- Plain bearing for the second rotor of an oil-sealed vacuum pump, one at each end of its drum. 6,000 a year.
- Journal: nitrided steel, 21.96 mm, 1,410 rpm. It needs about 0.04 mm of play once everything is fitted.
- Seats: 26 H7, in cast iron.
- Room along the shaft in the end plate: 9.5 mm between a shoulder and a lip seal's seat.
- Room in the middle plate: 11.5 mm from the plate's face to the next bush. Part of this must stay open as an oil gap, and the bush must not touch the drum.
- Load: 1 bar on the 20 × 50 mm drum is 100 N. The bush in the middle plate takes 60 N and the other 40 N, always towards the same side.
- In the middle plate, a relief in the journal beside the drum takes about 1 mm off the bearing length.
- Oil reaches one end of the bush and must get along it. The oil may be at 90 °C.

At 60 N on about 8 × 22 mm the pressure is only 0.34 MPa, with a sliding speed of 1.6 m/s. Length is therefore set by the room: 9 mm fits the end plate's 9.5 mm. In the middle plate the bush is sunk 0.5 mm below the face, clear of the drum, which leaves a 2 mm oil gap behind it.

Solid CuSn12 runs well on nitrided steel and can be turned from cast tube, bore and outside in one chucking so that they are concentric.

The outside is 26.04 mm, which is 0.01 to 0.05 mm tight in an H7 seat. Pressing closes the bore by about 0.03 mm, so it is turned to 22.03 mm and ends near 22.00 mm. Both diameters are held to ±0.007 mm, since a wider band would use up the play. A 1 mm lead-in starts the bush straight.

One broached groove, 3 mm wide and 0.8 mm deep, carries oil from end to end. It is set just ahead of the loaded side, and leaves 1.2 mm of wall behind it.

The part in CadQuery (millimetres):

```python
"""Short bush."""

import cadquery as cq

PRESS = 0.04
BUSH_CLOSURE = 0.03
BUSH_D = 26
JOURNAL_D = 22
SHORT_BUSH = 9
OIL_GROOVE_W = 3
OIL_GROOVE_TO = 11.8


def turned(points):
    """A solid about z from (radius, z) points."""
    return cq.Workplane("XZ").polyline(points).close().revolve(360, (0, 0, 0), (0, 1, 0))


def bush_profile(length):
    """Free sizes, before it is pressed in."""
    out, inside = (BUSH_D + PRESS) / 2, (JOURNAL_D + BUSH_CLOSURE) / 2
    return [(inside, 0), (out - 0.3, 0), (out, 1), (out, length), (inside, length)]


length = SHORT_BUSH

groove = cq.Workplane("XY").box(
    OIL_GROOVE_TO, OIL_GROOVE_W, length, centered=(False, True, False)
)

result = turned(bush_profile(length)).cut(groove)
```
